Two rear castors of a ballasted cart need a firm seat above its 6 mm floor plate. Taking the line through both swivel axes as datum, the castors stand 165 mm either side of the middle. Each has a 5 mm top plate held by four M10 × 25 bolts from below, 80 mm apart across the cart and 105 mm along it. A flat ballast stack of 121 kg, 370 mm wide, lies directly on top, with its centre 12 mm ahead of the line; two M16 bolts pass up into it, 125 mm either side and 90 mm behind the line. The side walls leave 434 mm, and the rear wall stands 132 mm behind the line. Each castor carries about 1 kN at rest, and more over sills. We need 20 a year.

One plate serves both castors and the ballast, so the weight passes almost straight down into the wheels. It is laser cut from 15 mm S235 and tapped.

The thickness comes from the bolts. After the castor plate and the floor, 14 mm of a 25 mm bolt is left. In 15 mm it has almost one and a half diameters of thread, and its end stays 1 mm below the top, clear of the ballast.

The plate is 432 mm wide, which leaves 1 mm to each wall. It runs from 70 mm ahead of the castor line to 120 mm behind it. That takes in all eight M10 holes and puts the stack's centre of mass well inside the front edge. The two M16 bolts pass through 17.5 mm clearance holes. The corners have a 6 mm radius.

The model, in build123d:

```python
"""Rear pad. Carries both rear castors, and the ballast on top.

y runs rearward from the cart's front face, so the line through the rear swivel axes is y = 965; z = 0 is the pad's underside.
"""

from build123d import *

CLEAR = {3: 3.4, 4: 4.5, 5: 5.5, 6: 6.6, 8: 9, 10: 11, 12: 13, 16: 17.5}
SIDES = (-1, 1)
PAD_T = 15
COVER_R = 6
CASTOR_X, CASTOR_YS = 165, (78, 965)
CASTOR_BOLTS = (80, 105)
CASTOR_M = 10
PAD_W = 102
REAR_PAD_YS = (895, 1085)
CASTOR_HOLES = [(i * CASTOR_BOLTS[0] / 2, j * CASTOR_BOLTS[1] / 2) for i in (-1, 1) for j in (-1, 1)]
BALLAST_M = 16
BALLAST_BOLTS = [(-125, 1055), (125, 1055)]
CUT = Mode.SUBTRACT


def disc(d, start, end, at=((0, 0),), plane=Plane.XY, mode=Mode.ADD):
    """Round bosses or holes, from start to end along the plane's normal."""
    with BuildSketch(plane.offset(start)) as circles:
        with Locations(*at):
            Circle(d / 2)
    extrude(circles.sketch, amount=end - start, mode=mode)


def bore(d, start, end, at=((0, 0),), plane=Plane.XY):
    disc(d, start, end, at, plane, CUT)


def slab(span, start, end, r=0, plane=Plane.XY, mode=Mode.ADD):
    """A rectangle (u0, u1, v0, v1) with corner radius r, from start to end along the plane's normal."""
    u0, u1, v0, v1 = span
    with BuildSketch(plane.offset(start)) as outline:
        with Locations(((u0 + u1) / 2, (v0 + v1) / 2)):
            RectangleRounded(u1 - u0, v1 - v0, r) if r else Rectangle(u1 - u0, v1 - v0)
    extrude(outline.sketch, amount=end - start, mode=mode)


def castor_holes(y):
    return [(side * CASTOR_X + u, y + v) for side in SIDES for u, v in CASTOR_HOLES]


with BuildPart() as pad:
    slab((-CASTOR_X - PAD_W / 2, CASTOR_X + PAD_W / 2, *REAR_PAD_YS), 0, PAD_T, COVER_R)
    bore(CASTOR_M, 0, PAD_T, castor_holes(CASTOR_YS[1]))
    bore(CLEAR[BALLAST_M], 0, PAD_T, BALLAST_BOLTS)

result = pad.part
```
